Each of these fins passes about 4 W from a flat copper lid, 118 mm long, to air flowing along it, and 300,000 are needed a year. Measured from the lid's centre with x along the fin, a captive screw at x = -51 stands in the fin's row on an 8 mm washer and floats 1 mm each way; at x = 0 a ridge 4.1 mm wide and 1.05 mm high can cross underneath. Neighbouring fins stand at 1.8 mm pitch with their tops 23 mm above the lid. The next fin has windows at x = ±31, both at the lid and at the top, 2.3 mm wide at the neck and 3.4 mm at the head. The fin before has four tongues at the same places, with 3.2 mm heads on 2.3 mm necks, which must lock in this fin in the same way. The stack has to hold together by itself until it is soldered down at about 170 °C.

Copper strip of 0.3 mm takes tin solder and keeps the fin nearly even in temperature: 4 × 0.023 / (2 × 390 × 0.105 × 0.0003) = 3.7 K from foot to top. It leaves 1.5 mm of air between fins.

A progressive die folds a foot along the bottom and two 6 mm tabs at the top. They bear on the next fin, so their length sets the pitch, and the foot gives the solder a flat face. Relief slots beside the tabs keep the folds from tearing the web.

Four tongues lock in the next fin's windows. Their heads are 3.2 mm wide on 2.3 mm necks, so once clinched they cannot pull out. This fin's own folds have the same four windows, for the tongues of the fin before.

The fin starts at x = -46, which leaves the washer 1 mm, its whole float. An arch 5 mm wide and 1.6 mm high splits the foot and clears the ridge by 0.55 mm in height.

The model, in CadQuery:

```python
"""Left-cut fin: x from the lid's centre, y up from the lid, z from the web's face toward the next fin."""

from math import radians, sqrt
import cadquery as cq

LENGTH = 118
FIN_T, FIN_H, PITCH = 0.3, 23, 1.8
FIN_CORNER, CUT_CORNER = 2, 0.5
FOLD_R, K = 0.25, 0.38  # inside radius, and where the neutral layer lies in the strip
FOLD_OUT = FOLD_R + FIN_T
SEAT = FOLD_OUT - sqrt(FOLD_OUT**2 - FOLD_R**2)  # how far a fold falls back where the fin before bears on it
REACH = PITCH + SEAT  # of the tabs and of the soldered foot, which set the pitch
POCKET = 13  # how far a short fin is cut back for a screw
TAB_X, TAB_W = 31, 6
LOCKS = (-TAB_X, TAB_X)  # in the two tabs, and under them in the foot
RELIEF_W, RELIEF_DEPTH = 0.5, 0.8
NECK_W = 2.3  # the tongue's head is wider than its neck, and locks in the next fin's window
HEAD_W, HEAD_L, HEAD_AT = 3.2, 1.1, 0.8
LOCK_GAP = 0.1  # round the head's tip; its neck and its back bear on the window without play
ARCH_W, ARCH_H, ARCH_R = 5, 1.6, 1  # the left-cut fins bridge the ridge on the lid


def fin_ends(left_cut=False, right_cut=False):
    """The x and the top corner's radius of a fin's two ends."""
    return [(side * (LENGTH / 2 - POCKET * cut), CUT_CORNER if cut else FIN_CORNER) for side, cut in ((-1, left_cut), (1, right_cut))]


def foot_spans(left_cut=False, right_cut=False):
    """From where to where the foot is folded."""
    (left, _), (right, _) = fin_ends(left_cut, right_cut)
    return [(left, -ARCH_W / 2), (ARCH_W / 2, right)] if left_cut else [(left, right)]


def locks(plane, y, depth, gap=0):
    """The two tongues or, with a gap, the windows that take them."""
    necks = (
        cq.Workplane(plane)
        .pushPoints([(x, y) for x in LOCKS])
        .rect(NECK_W, 2 * HEAD_AT)
        .extrude(-depth)
    )
    heads = (
        cq.Workplane(plane)
        .pushPoints([(x, y + HEAD_AT + gap) for x in LOCKS])
        .ellipse(HEAD_W / 2 + gap, HEAD_L / 2 + gap)
        .extrude(-depth)
    )
    return necks.union(heads)


def flange(spans, tongues, gape):
    """The folds along a web's edge y = 0, with their two locks; they stand short of square by the gape."""
    unbent = radians(gape) * (FOLD_R + K * FIN_T)
    outside = cq.Plane(
        cq.Location((0, FOLD_OUT, FOLD_OUT))
        * cq.Location((0, 0, 0), (1, 0, 0), 90 + gape)
        * cq.Location((0, unbent - FOLD_OUT, FOLD_OUT))
    )
    folds = cq.Workplane()
    for start, end in spans:
        bend = (
            cq.Workplane("XZ", origin=(start, FOLD_OUT, 0))
            .rect(end - start, FIN_T, centered=False)
            .revolve(90 - gape, (0, FOLD_OUT), (-1, FOLD_OUT))
        )
        flat = (
            cq.Workplane(outside)
            .moveTo(start, FOLD_OUT - unbent)
            .rect(end - start, REACH - FOLD_OUT + unbent, centered=False)
            .extrude(-FIN_T)
        )
        folds = folds.union(bend).union(flat)
    if tongues:
        folds = folds.union(locks(outside, PITCH, FIN_T))
    return folds.cut(locks(outside, 0, 2 * FOLD_OUT, LOCK_GAP))


left_cut = True
right_cut = False
tongues = True
gape = 0

(left, left_r), (right, right_r) = fin_ends(left_cut, right_cut)
fin = (
    cq.Workplane("XY")
    .moveTo(left, FOLD_OUT)
    .rect(right - left, FIN_H - FOLD_OUT, centered=False)
    .extrude(FIN_T)
    .edges("|Z and >Y and <X")
    .fillet(left_r)
    .edges("|Z and >Y and >X")
    .fillet(right_r)
    .pushPoints([(x, FIN_H) for x in LOCKS])
    .rect(TAB_W, 2 * FOLD_OUT)
    .cutBlind(FIN_T)
    .pushPoints([(x + side * (TAB_W + RELIEF_W) / 2, FIN_H) for x in LOCKS for side in (-1, 1)])
    .slot2D(2 * RELIEF_DEPTH, RELIEF_W, 90)
    .cutBlind(FIN_T)
)
if left_cut:
    arch = cq.Workplane("XY").rect(ARCH_W, 2 * ARCH_H).extrude(FIN_T).edges("|Z").fillet(ARCH_R)
    fin = fin.cut(arch)

foot = flange(foot_spans(left_cut, right_cut), tongues, gape)
tabs = (
    flange([(x - TAB_W / 2, x + TAB_W / 2) for x in LOCKS], tongues, gape)
    .rotate((0, 0, 0), (0, 0, 1), 180)
    .translate((0, FIN_H, 0))
)

result = fin.union(foot).union(tabs)
```
